A pointer shows how far a band saw's tension spring is squeezed, and so how hard the blade is pulled. The datum is its pivot.

1. The pivot is a shoulder screw, 5.5 mm in diameter with 2 mm under its head, which moves with the spring's upper end.
2. An equal screw moves with the lower end. It stays 26.8 mm to one side, and rises from 2.0 mm above the pivot (spring free) to 11.2 mm (3.2 kN). The spring gives 353 N/mm.
3. The scale is fixed to the saw's frame. With a blade of nominal length its marks begin 87 mm from the pivot, on the other side, 1 mm behind the screws' seats.
4. A 355 mm wheel turns in front and can lean to 3 mm from the seats. Its axle is 108 mm above the pivot and 47 mm toward the second screw. The scale is read past its rim, through a window, at about 2.2 kN.
5. We need 3,000 a year.

One millimetre of spring is 353 N, too coarse to read directly. The pointer is a lever with arms of 28 and 85 mm, so its tip moves 85 / 28 = 3 mm for each of them.

The long arm also brings the tip into view. At 2.2 kN it lies 185 mm from the wheel's axle, about 7 mm outside the rim, and ends 2 mm short of the marks.

The scale is true only for a blade of nominal length. One that is 4 mm longer lifts wheel and pivot by 2 mm, but not the scale, so the tip stands 2 mm too high and shows 2 / 3 x 353 = 235 N too little. To read true with any blade, the scale would have to move with the pivot.

The second screw moves in a straight line while the pointer swings, so its distance from the pivot changes from 26.9 to 29.0 mm. A slot 5.7 mm wide and 10.2 mm long takes that up. The pivot's hole is round, 5.8 mm.

Scale and wheel leave only a thin gap, and the load is mere friction. A flat strip of 1.21 mm DC01, 12 mm wide, is enough. It is laser-cut, and turns freely under the 2 mm shoulders.

The model, in FreeCAD:

```python
"""Tension pointer. Pivot at the origin; the short arm is on +x."""

import FreeCAD as App
import Part
from FreeCAD import Vector

GUARD_T = 1.21
POINTER_ARM = 28


def slot(x, separation, d):
    """Returns a slot along x, centred on (x, 0), as high as the pointer is thick."""
    r = d / 2
    x1 = x - separation / 2
    x2 = x + separation / 2
    wire = Part.Wire([
        Part.LineSegment(Vector(x1, -r, 0), Vector(x2, -r, 0)).toShape(),
        Part.Arc(Vector(x2, -r, 0), Vector(x2 + r, 0, 0), Vector(x2, r, 0)).toShape(),
        Part.LineSegment(Vector(x2, r, 0), Vector(x1, r, 0)).toShape(),
        Part.Arc(Vector(x1, r, 0), Vector(x1 - r, 0, 0), Vector(x1, -r, 0)).toShape(),
    ])
    return Part.Face(wire).extrude(Vector(0, 0, GUARD_T))


points = [(POINTER_ARM + 8.5, -6), (POINTER_ARM + 8.5, 6), (-70, 6), (-85, 0), (-70, -6)]
outline = Part.makePolygon([Vector(x, y, 0) for x, y in points + points[:1]])
part = Part.Face(outline).extrude(Vector(0, 0, GUARD_T))

# Round the two corners of the short arm
corners = [e for e in part.Edges
           if abs(e.Length - GUARD_T) < 1e-6 and e.CenterOfMass.x > POINTER_ARM]
part = part.makeFillet(2, corners)

part = part.cut(Part.makeCylinder(5.8 / 2, GUARD_T))
part = part.cut(slot(POINTER_ARM, 4.5, 5.7))

result = part
Part.show(result)
```
